- Links a piston to a floating steel spool in a pneumatic slide; 3,000 a year.
- Datum: front face of the magnet seat, z = 0, positive toward the spool.
- Magnet seat: bore 6 mm, 7.6 long, with an 8 mm socket 2 deep in its front. Behind it sits the piston, bore 6, 5.5 long, with a 90° countersink 7.6 across at the rear. The rod must hold both for good, and let no air past the piston.
- Spool: rear face at z = 53.6, with an 8 mm socket 2 deep and a 5.3 mm hole for an M5 screw, which enters the rod by 9.4 and is set to 3 N m.
- The rod slides in an 8 mm anodised bore and a nitrile lip seal.
- A ring magnet round the seat must be sensed from outside the cylinder.
- Endwise load only: 141 N push, about 270 N pull at the stop.

A carbon steel rod would draw the magnet's field inward and weaken the switch signal, so this one is stainless 304, turned and ground.

The running part is 7.92 mm across and 57.6 long, reaching both sockets' floors. A 5.98 mm spigot carries the seat and piston. Its end is spread into the countersink, which needs no nut or thread. Anaerobic compound on the spigot keeps air from passing along it. The head overlaps the bore by about 17 mm², so 270 N gives 16 MPa.

The front has an M5 thread 11 deep. At 3 N m the screw pulls with about 3 kN, and the rod's end bears on 20 mm²: 150 MPa. For that reason the thread's mouth and the outer lead-in are kept small. Two flats, 7 mm across and 5 long, take a thin spanner in the 3 mm that the spool's socket leaves free. They run out in 30° ramps, so that the lip seal can be slipped over them.

CAD program (CadQuery, mm):

```python
"""Stainless rod. z = 0 is its shoulder, on the floor of the magnet seat's socket: 2 behind the brief's datum. With spigot_l: the blank, before its end is riveted."""

import math
import cadquery as cq

PITCH = {3: 0.5, 4: 0.7, 5: 0.8, 6: 1.0}  # ISO 261 coarse threads
DRILL_POINT = 140
EDGE = 0.3  # broken edges and the mouths of holes
RUN_OUT = 1.5  # drilled depth under a blind thread
STROKE, STROKE_PLUS = 30, 0.1  # under pressure, end play and the squash of the stops add 0.5: the middle of 30 +1/0
EXTENDED = 28
BODY_L = 87
RING_GROOVE_W = 1.1
FRONT_RING_LAND = 2.5
TABLE_L = 88
TABLE_X = 1
BUSH_REAR_L = 3
BUSH_END_PLAY = 0.2
BUSH_SOCKET_L = 2  # centres the bush, the brief's spool, on the rod
ROD_M = 5
ROD_THREAD = 11
ROD_SIZE, ROD_PLAY = 8, 0.08  # leaves room for the bore's anodising
ROD_FLATS, ROD_FLAT_L, ROD_RAMP_ANGLE = 7, 5, 30  # for a thin 7 mm spanner; the rod seal is fitted over their ramps
ROD_LEAD, ROD_MOUTH = 0.25, 0.1  # the seal's lead-in and the thread's mouth leave 20 mm2 for the bush: 150 MPa when screwed on
SPIGOT_SIZE, SPIGOT_PLAY = 6, 0.02
RIVET_D, RIVET_PROUD = 7.6, 0.4  # the spigot's end, spread into the piston
PISTON_L = 5.5
SEAT_FLANGE_L = 3.5
SEAT_SOCKET_L = 2
SEAT_HUB_L = 4.1
FRONT_COVER_L = 19.5
BUMPER_PROUD = 1.5
TRAVEL = STROKE + STROKE_PLUS
FRONT_INSET = FRONT_RING_LAND + RING_GROOVE_W
FRONT_COVER_X = BODY_L - FRONT_INSET - FRONT_COVER_L
SEAT_L = SEAT_FLANGE_L + SEAT_HUB_L
ROD_D = ROD_SIZE - ROD_PLAY
SPIGOT_D = SPIGOT_SIZE - SPIGOT_PLAY
SPIGOT_L = SEAT_L - SEAT_SOCKET_L + PISTON_L
TABLE_AT = TABLE_X + EXTENDED
PLATE_AT = TABLE_AT + TABLE_L
BUSH_AT = PLATE_AT - BUSH_REAR_L - BUSH_END_PLAY / 2
SEAT_FACE_AT = FRONT_COVER_X - BUMPER_PROUD - TRAVEL + EXTENDED
SHOULDER_AT = SEAT_FACE_AT - SEAT_SOCKET_L
ROD_L = BUSH_AT + BUSH_SOCKET_L - SHOULDER_AT
ROD_LEAD_L = ROD_LEAD / math.tan(math.radians(ROD_RAMP_ANGLE))


def point_length(d):
    return d / 2 / math.tan(math.radians(DRILL_POINT / 2))


def turned(points):
    """The solid of revolution about z of a profile of (radius, z) points."""
    return cq.Workplane("XZ").polyline(points).close().revolve(360, (0, 0), (0, 1))


def tapped_hole(m, depth, mouth=EDGE):
    """The cutter for a blind thread, down from z = 0."""
    d = m - PITCH[m]
    drilled = depth + RUN_OUT
    return turned([
        (0, 0),
        (m / 2 + mouth, 0),
        (m / 2, -mouth),
        (m / 2, -depth),
        (d / 2, -depth),
        (d / 2, -drilled),
        (0, -drilled - point_length(d)),
    ])


spigot_l = None

if spigot_l:
    spigot_end = [
        (SPIGOT_D / 2, EDGE - spigot_l),
        (SPIGOT_D / 2 - EDGE, -spigot_l),
        (0, -spigot_l),
    ]
else:
    spigot_end = [
        (SPIGOT_D / 2, (RIVET_D - SPIGOT_D) / 2 - SPIGOT_L),
        (RIVET_D / 2, -SPIGOT_L),
        (RIVET_D / 2, -SPIGOT_L - RIVET_PROUD),
        (0, -SPIGOT_L - RIVET_PROUD),
    ]

rod = turned([
    (0, ROD_L),
    (ROD_D / 2 - ROD_LEAD, ROD_L),
    (ROD_D / 2, ROD_L - ROD_LEAD_L),
    (ROD_D / 2, EDGE),
    (ROD_D / 2 - EDGE, 0),
    (SPIGOT_D / 2, 0),
    *spigot_end,
])
rod = rod.cut(tapped_hole(ROD_M, ROD_THREAD, ROD_MOUTH).translate((0, 0, ROD_L)))

ramp = (ROD_SIZE - ROD_FLATS) / 2 / math.tan(math.radians(ROD_RAMP_ANGLE))
flat = (
    cq.Workplane("XZ")
    .polyline([
        (ROD_FLATS / 2, ROD_L),
        (ROD_FLATS / 2, ROD_L - ROD_FLAT_L),
        (ROD_SIZE / 2, ROD_L - ROD_FLAT_L - ramp),
        (ROD_SIZE / 2, ROD_L),
    ])
    .close()
    .extrude(ROD_SIZE / 2, both=True)
)
rod = rod.cut(flat).cut(flat.mirror("YZ"))

result = rod
```
